- The launcher of this fire vehicle can block both roof hatches. This lid then opens the way out through the floor.
- Datum: the centre of the floor opening, on the floor's upper face.
- Floor: 20 mm plate with a round opening of 460 mm, and four M12 threads on a 528 mm circle, at 45° to the vehicle's axis.
- Free floor round the centre: radius 285 mm, up to a seat's foot.
- One person opens it from inside without tools and lifts it aside; at most 35 kg.
- It keeps out water and mud, and carries a person who steps on it.
- Yearly need: 30.

The lid lies on the floor from inside, so a person's weight presses it on its seat. A hinge would need room to swing between the seats, so it is loose and lifted away by a welded handle.

A disc of 560 mm stays inside the free radius of 285. In 15 mm plate it weighs about 28 kg, under the 35 allowed. I use 42CrMo4, laser-cut.

The seal is an O-ring with a 6 mm cord, in a milled groove 8 wide and 4.7 deep, which squeezes it by 1.3 mm. The groove starts at a diameter of 480, so a 10 mm land remains round the opening. The screws stand outside it, so a little water can seep up along their threads, which I accept.

Four 13.5 mm holes take M12 wing screws, turned by hand. Each has 9 mm of metal to the groove and as much to the rim.

The model, in FreeCAD:

```python
"""Escape hatch. Lies on the floor inside, on an O-ring. Four wing screws free it, and it is lifted aside; the launcher can stand over both upper hatches."""

import math
import FreeCAD as App
import Part
from FreeCAD import Vector

ESCAPE_LID = (560, 15)
ESCAPE_SCREW_R = 264
ESCAPE_SEAL = (480, 6)
ESCAPE_GROOVE = (8, 4.7)
METRIC = {4: (0.7, 4.5, 7, 2.8, 3.2), 8: (1.25, 9, 13, 5.3, 6.8), 10: (1.5, 11, 16, 6.4, 8.4), 12: (1.75, 13.5, 18, 7.5, 10.8),
          16: (2, 17.5, 24, 10, 14.8), 20: (2.5, 22, 30, 12.5, 18), 24: (3, 26, 36, 15, 21.5)}


def sin(degrees):
    return math.sin(math.radians(degrees))


def cos(degrees):
    return math.cos(math.radians(degrees))


def polar(radius, angle, centre=(0, 0)):
    return centre[0] + radius * cos(angle), centre[1] + radius * sin(angle)


def circle(radius, count, start=0, centre=(0, 0)):
    return [polar(radius, start + 360 * k / count, centre) for k in range(count)]


ESCAPE_SCREWS = circle(ESCAPE_SCREW_R, 4, 45)


def clear(thread, points):
    return [Part.makeCylinder(METRIC[thread][1] / 2, ESCAPE_LID[1] + 2, Vector(x, y, -1)) for x, y in points]


def drum(diameter, length):
    return Part.makeCylinder(diameter / 2, length)


lid = drum(*ESCAPE_LID)
groove = Part.makeCylinder(ESCAPE_SEAL[0] / 2 + ESCAPE_GROOVE[0], ESCAPE_GROOVE[1])
groove = groove.cut(Part.makeCylinder(ESCAPE_SEAL[0] / 2, ESCAPE_GROOVE[1]))
lid = lid.cut(groove)
for hole in clear(12, ESCAPE_SCREWS):
    lid = lid.cut(hole)

result = lid
Part.show(result)
```
